In a push-button light switch this cover closes the live housing, guides the button's plunger and carries the tumbler; depths are from the wall face, heights from the centre. In front, the plunger's 4.4 mm posts, 19 mm apart and tapering 0.6°, travel 4.5 mm from a plate 12.7 mm out, under 10 N at 12.5 mm off centre; its 5 mm wide hooks, at ±8.8 mm, hold 2.7 mm deep; a 9.4 mm return spring sits 1.2 mm deep, round a 2.4 mm thick finger that swings 9°. Behind, a 3 mm thick tumbler turns ±22° on 1.6 mm axles, 4.7 mm over their ends, 9.5 mm deep. The housing, 34.4 × 36.9 mm inside, has four windows at ±11.5 mm, 3.3 mm wide and with their front edges 1.35 mm deep, a 14 mm wide clip in the middle of each side that bends inward, and walls and brass arches 8.8 mm deep that push forward with 50 N; the steel frame's back is at 0, round a window 27.5 mm wide and 19.2 mm high, and its screws, at ±17.75 mm, reach 2.6 mm deep and need walling off.

An off-centre press wedges the posts, and friction takes 2 × µ × 12.5/L of the force. At µ = 0.3 a guide 26 mm long loses 29 %, so I make both guides that long, through the cover and out on both sides. Their bores taper with the posts and leave 0.15 mm a side at rest.

The tumbler's bearings are two cheeks 3.2 mm apart with closed 1.8 mm bores. A sloped lead-in lets the axles spread them and snap in. Two ribs stop the tumbler at 22°.

Feet reach back to the walls and arches at 8.8 mm and hold the arches down. Ribs in front end 0.1 mm from the steel, which therefore takes the 50 N. Four sloped lugs wedge in the housing's windows. Pockets 6 mm wide, with a floor 3.4 mm deep and open only to the front and at the cover's edge, wall off the screws.

It is moulded in flame-retardant polycarbonate; side pins form the bearing bores.

The model, in FreeCAD:

```python
"""Guide cover, drawn with z out of the wall and y up the wall; z = 0 is the wall's face, so depths are negative."""

from math import asin, atan2, cos, hypot, radians, sin, tan

import FreeCAD as App
import Part
from FreeCAD import Vector

BUTTON_W = 20.8
SCREW_PITCH = 35.5
BUTTON_Z = 16
BUTTON_WALL = 1.5
DRAFT = 0.6
RIB = 1.2
ROOT_R = 0.4
BARB, LAND, RAMP = 0.6, 0.5, 0.2  # a catching face that slopes by RAMP wedges tight and still locks
SEAT_PLAY = 0.1
PLAY = 0.15
OPENING_L = 27.5
OPENING_W = 19.2
BASE_L = 37
BASE_W = 39.5
BASE_R = 2
BASE_WALL = 1.3
FLOOR_Z = -25.8
CLIP_W = 14
LUG_W = 3
LUG_H = 1.3
LUG_PITCH = 23
COVER_Z, COVER_T, POCKET_D, POCKET_Z = -1.2, 1.5, 6, -3.4
BEARING_W, BEARING_T, BEARING_END = 4.6, 1.3, 2.8
LIP_Z = COVER_Z - COVER_T
STROKE, PLUNGER_T, POST_D, POST_PITCH, GUIDE_D, GUIDE_L = 4.5, 1.8, 4.4, 19, 7, 26
HOOK_W = 5
HOOK_T = 1
ROOF_Z = BUTTON_Z - BUTTON_WALL
PLUNGER_Z = ROOF_Z - PLUNGER_T
PLUNGER_W = BUTTON_W - 2 * (BUTTON_WALL + PLAY + SEAT_PLAY)
HOOK_Y = PLUNGER_W / 2 + (PLUNGER_Z - LIP_Z) * tan(radians(DRAFT))
GUIDE_Z = PLUNGER_Z - STROKE - 2 * PLAY
FINGER_T = 2.4
NOSE_R = 0.5
FINGER_SLOT = 7
AXLE_Z, AXLE_D, AXLE_L, THROW = -9.5, 1.6, 4.7, 22
RIDGE_Z, RIDGE_R, NOTCH_X, NOTCH_Z, HORN = 2.3, 0.3, 2.8, -0.2, 1  # of the tumbler, whose notch is placed by the centre of the finger's round tip
TUMBLER_L = 10
TUMBLER_T = 3
RETURN_SPRING = {"wire": 0.5, "outer": 9.4, "active_coils": 4.5, "free_length": 14.5}
FLANK = atan2(RIDGE_Z - NOTCH_Z, NOTCH_X) + asin((RIDGE_R + NOSE_R) / hypot(RIDGE_Z - NOTCH_Z, NOTCH_X))
HORN_Z = NOTCH_Z - NOSE_R / cos(FLANK) + HORN * tan(FLANK)
STRIP_T = 0.76
ARCH_X, ARCH_W, ARCH_Y, ARCH_SPAN, ARCH_H = 10.8, 12, 6.6, 10.4, 17
CLAMP_Y = ARCH_Y + ARCH_SPAN
ARCH_FROM, ARCH_END = ARCH_Y - STRIP_T, CLAMP_Y + STRIP_T


def turned(x, z, angle):
    """A point of a piece that is tilted about y."""
    a = radians(angle)
    return x * cos(a) + z * sin(a), z * cos(a) - x * sin(a)


SCREWS = [(0, SCREW_PITCH / 2), (0, -SCREW_PITCH / 2)]
OUT, IN = Vector(0, 0, 1), Vector(0, 0, -1)


def block(l, w, h, x, y, z):
    """A box that stands on z, centred on x and y."""
    return Part.makeBox(l, w, h, Vector(x - l / 2, y - w / 2, z))


def drafted_block(l, w, h, x, y):
    """A block that hangs from LIP_Z and narrows into the wall."""
    d = h * tan(radians(DRAFT))
    wedge = Part.makeWedge(
        -l / 2, 0, -w / 2, -w / 2 + d, -l / 2 + d,
        l / 2, h, w / 2, w / 2 - d, l / 2 - d,
    )
    return wedge.rotated(Vector(0, 0, 0), Vector(1, 0, 0), -90).translated(Vector(x, y, LIP_Z))


def drafted_pin(r, h, x, y, z, direction):
    """A round pin that starts at z with radius r and narrows along the direction."""
    return Part.makeCone(r, r - h * tan(radians(DRAFT)), h, Vector(x, y, z), direction)


length, width = [size - 2 * (BASE_WALL + PLAY) for size in (BASE_L, BASE_W)]
hook_slot = HOOK_T + BARB + 3 * PLAY
stop_x, stop_z = turned(TUMBLER_L / 2, HORN_Z, -THROW)
cheek = TUMBLER_T / 2 + SEAT_PLAY

cover = block(length, width, COVER_T, 0, 0, LIP_Z)
cover = cover.makeFillet(BASE_R - BASE_WALL, [e for e in cover.Edges if e.BoundBox.ZLength > COVER_T / 2])
cover = cover.cut(block(FINGER_SLOT, FINGER_T + 3 * PLAY, COVER_T, 0, 0, LIP_Z))
for side in (-1, 1):
    # the plunger's hooks pass here
    hook_y = side * (HOOK_Y + PLAY - hook_slot / 2)
    cover = cover.cut(block(HOOK_W + 3 * PLAY, hook_slot, COVER_T, 0, hook_y, LIP_Z))
    # the base's clips bend in here
    cover = cover.cut(block(2 * BARB, CLIP_W + RIB, COVER_T, side * length / 2, 0, LIP_Z))

# Lugs that snap into the base
profile = [(0, 0), (BARB, LUG_H - LAND), (BARB, LUG_H), (0, LUG_H + BARB * RAMP), (0, 0)]
lug = Part.Face(
    Part.makePolygon([Vector(length / 2 + x, (LUG_PITCH - LUG_W) / 2, LIP_Z + z) for x, z in profile])
).extrude(Vector(0, LUG_W, 0))
lugs = [lug, lug.mirror(Vector(0, 0, 0), Vector(1, 0, 0))]
lugs += [piece.mirror(Vector(0, 0, 0), Vector(0, 1, 0)) for piece in lugs]
cover = cover.multiFuse(lugs).removeSplitter()

# Long guides for the plunger, so that the button doesn't cock when it is pressed at one end
for direction, root, end in ((OUT, COVER_Z, GUIDE_Z), (IN, LIP_Z, GUIDE_Z - GUIDE_L)):
    guides = [
        drafted_pin(GUIDE_D / 2, abs(end - root), x, 0, root, direction)
        for x in (-POST_PITCH / 2, POST_PITCH / 2)
    ]
    cover = cover.multiFuse(guides).removeSplitter()
    roots = [
        e
        for e in cover.Edges
        if abs(e.CenterOfMass.z - root) < 0.001
        and abs(e.CenterOfMass.y) < 0.001
        and abs(abs(e.CenterOfMass.x) - POST_PITCH / 2) < 0.001
    ]
    cover = cover.makeFillet(ROOT_R, roots)
for x in (-POST_PITCH / 2, POST_PITCH / 2):
    cover = cover.cut(drafted_pin(POST_D / 2 + SEAT_PLAY, GUIDE_L, x, 0, GUIDE_Z, IN))

# Rim of the return spring's seat
seat_r = RETURN_SPRING["outer"] / 2 + PLAY
rim = (
    Part.makeCylinder(seat_r + RIB, RIB, Vector(0, 0, COVER_Z))
    .cut(Part.makeCylinder(seat_r, RIB, Vector(0, 0, COVER_Z)))
    .common(block(FINGER_SLOT, width, RIB, 0, 0, COVER_Z))
)
cover = cover.fuse(rim)

# Two bearings, which the tumbler's axles spread by their lead-in and then snap into, and its two stops
bearing_y = cheek + BEARING_T / 2
cover = cover.multiFuse(
    [
        drafted_block(BEARING_W, BEARING_T, LIP_Z - AXLE_Z + BEARING_END, 0, y)
        for y in (-bearing_y, bearing_y)
    ]
)
lead_in = [(-AXLE_L / 2, 0), (AXLE_L / 2, 0), (0, AXLE_L / 2 * tan(radians(65))), (-AXLE_L / 2, 0)]
cover = cover.cut(
    Part.Face(
        Part.makePolygon([Vector(-BEARING_W / 2, y, AXLE_Z - BEARING_END + z) for y, z in lead_in])
    ).extrude(Vector(BEARING_W, 0, 0))
)
cover = cover.cut(
    Part.makeCylinder(AXLE_D / 2 + SEAT_PLAY, 2 * AXLE_L, Vector(0, -AXLE_L, AXLE_Z), Vector(0, 1, 0))
)
stop_from, stop_to = stop_x - LAND, (POST_PITCH - GUIDE_D) / 2 + LAND
cover = cover.multiFuse(
    [
        drafted_block(stop_to - stop_from, RIB, LIP_Z - AXLE_Z - stop_z, side * (stop_from + stop_to) / 2, 0)
        for side in (-1, 1)
    ]
)

# Feet that lead it into the base, stand on the chambers' walls and hold the arches down
foot_x, foot_y = ARCH_X - LAND, (ARCH_FROM + ARCH_END) / 2 - LAND
for foot_l, foot_w in ((ARCH_W + 2 * LAND, RIB), (RIB, ARCH_W + 2 * LAND)):
    cover = cover.multiFuse(
        [
            drafted_block(foot_l, foot_w, LIP_Z - FLOOR_Z - ARCH_H, x, y)
            for x in (-foot_x, foot_x)
            for y in (-foot_y, foot_y)
        ]
    )

# Ribs that pass what pushes on the feet to the mounting plate
rib_y = (OPENING_W + RIB) / 2
cover = cover.multiFuse(
    [block(OPENING_L, RIB, -COVER_Z - SEAT_PLAY, 0, y, COVER_Z) for y in (-rib_y, rib_y)]
)

# Pockets that wall the front screws off from the terminals
pocket_h = LIP_Z - POCKET_Z + RIB
pocket_limit = drafted_block(length, width, pocket_h, 0, 0)
cover = cover.multiFuse(
    [drafted_pin(POCKET_D / 2 + RIB, pocket_h, x, y, LIP_Z, IN).common(pocket_limit) for x, y in SCREWS]
)
for x, y in SCREWS:
    cover = cover.cut(Part.makeCylinder(POCKET_D / 2, COVER_Z - POCKET_Z, Vector(x, y, POCKET_Z)))

result = cover.removeSplitter()
Part.show(result)
```
